An operator tops up a spindle head's oil well through a port on its side, which points 32 degrees above level. Design the closure. He opens it by hand, often with oily fingers, while the head stays on its machine.

The port's flat face is 37 mm across. From that face an M24 x 1.5 thread runs 15 mm deep, with its mouth opened to 25.5 mm. The seal is a nitrile washer, 22 x 32 x 3 mm, which should stay on the closure when it is taken off.

The well must breathe here. The shaft's seals are open gaps, and a shut well would blow oil out through them on warming and draw coolant in on cooling. Water-based coolant and grit splash about, so the air passage must not face them openly.

The outer face carries a number disc, 34.5 mm across and 0.8 mm thick. Two hammered drive screws hold it, 28 mm apart and 6.4 mm long under the head; they need 1.7 mm holes. Quantity: 300 a year.

A knob with a threaded stud suits hand opening, and as a round part with a fine thread it is turned from bar. 11SMnPb30 cuts quickly and takes a clean thread and knurl; the steel is blackened afterwards.

The head is 38 mm across, slightly wider than the port's face, and its rim, drawn plain, is knurled to give oily fingers a grip. It is 8 mm thick, so the 6.5 mm deep holes for the drive screws stop 1.5 mm short of the sealing face.

The stud is 15 mm long. Under the head it has a relief 2.6 mm wide and 21.8 mm across. The washer's 22 mm bore sits there behind the 24 mm thread, so it stays on the cap. Tightening squeezes it from 3 mm to about 2.6 mm.

For breathing, a 3 mm hole runs through the centre. The number disc covers its outer end, and a slot 2 mm wide and 0.5 mm deep leads the air under the disc to the rim. Splashes therefore meet the disc and not the hole. The slot runs at right angles to the line of the screws, so it misses them.

The slot's mouth has to point downhill, and the thread alone does not see to that: on a cap slotted beforehand, the mouth can end up to half a turn from the lowest point. If it ends uppermost, coolant running down the head follows the slot to the hole, which slopes down into the well. Half a turn is 0.75 mm of travel, more than the washer's 0.4 mm squeeze, so tightening further cannot bring the mouth round. Before the slot and the screw holes are cut, each cap is therefore screwed hand-tight into its own port, with its washer on, and marked at the lowest point of its rim. The slot is then cut from the hole to that mark, and the screw holes at right angles to it.

The cap then stays with its head, and a spare is marked in the port in the same way. The slot drains outward while its mouth stops less than a quarter turn from the lowest point, or about 0.37 mm of travel, so a slightly firmer or lighter hand does no harm. A new washer of another thickness can shift the mouth further. The mouth shows beyond the disc's edge, so whoever changes the washer checks that it still points downhill, and otherwise tries another washer.

CAD program (CadQuery, mm):

```python
"""Filler cap."""

import cadquery as cq

EDGE = 0.4
RELIEF_DEPTH = 1.1
FILLER_THREAD = 24
VENT_D = 3
KNOB_D = 38
KNOB_T = 8
DISC_SCREWS = 28
KNOB_STUD = 15
KNOB_RELIEF = 2.6
VENT_SLOT_W, VENT_SLOT_DEPTH = 2, 0.5  # under the disc
PIN_HOLE_D = 1.7
PIN_HOLE_L = 6.5

stud = cq.Workplane("XY").circle(FILLER_THREAD / 2).extrude(-KNOB_STUD).faces("<Z").edges().chamfer(1)
relief = (
    cq.Workplane("XY")
    .circle(FILLER_THREAD / 2)
    .circle(FILLER_THREAD / 2 - RELIEF_DEPTH)
    .extrude(-KNOB_RELIEF)
)
# cut, like the screw holes, after the cap is marked in its own port: +y is the lowest point of its rim
vent_slot = (
    cq.Workplane("XY")
    .box(VENT_SLOT_W, KNOB_D, VENT_SLOT_DEPTH, centered=(True, False, False))
    .translate((0, 0, KNOB_T - VENT_SLOT_DEPTH))
)

# its rim is knurled on the lathe and drawn plain
knob = (
    cq.Workplane("XY")
    .circle(KNOB_D / 2)
    .extrude(KNOB_T)
    .faces(">Z").edges().chamfer(1)
    .faces("<Z").edges().chamfer(EDGE)
    .union(stud.cut(relief))
    .faces(">Z").workplane(origin=(0, 0, KNOB_T))
    .pushPoints([(-DISC_SCREWS / 2, 0), (DISC_SCREWS / 2, 0)])
    .hole(PIN_HOLE_D, PIN_HOLE_L)
    .faces(">Z").workplane(origin=(0, 0, KNOB_T))
    .hole(VENT_D)
    .cut(vent_slot)
)

result = knob
```
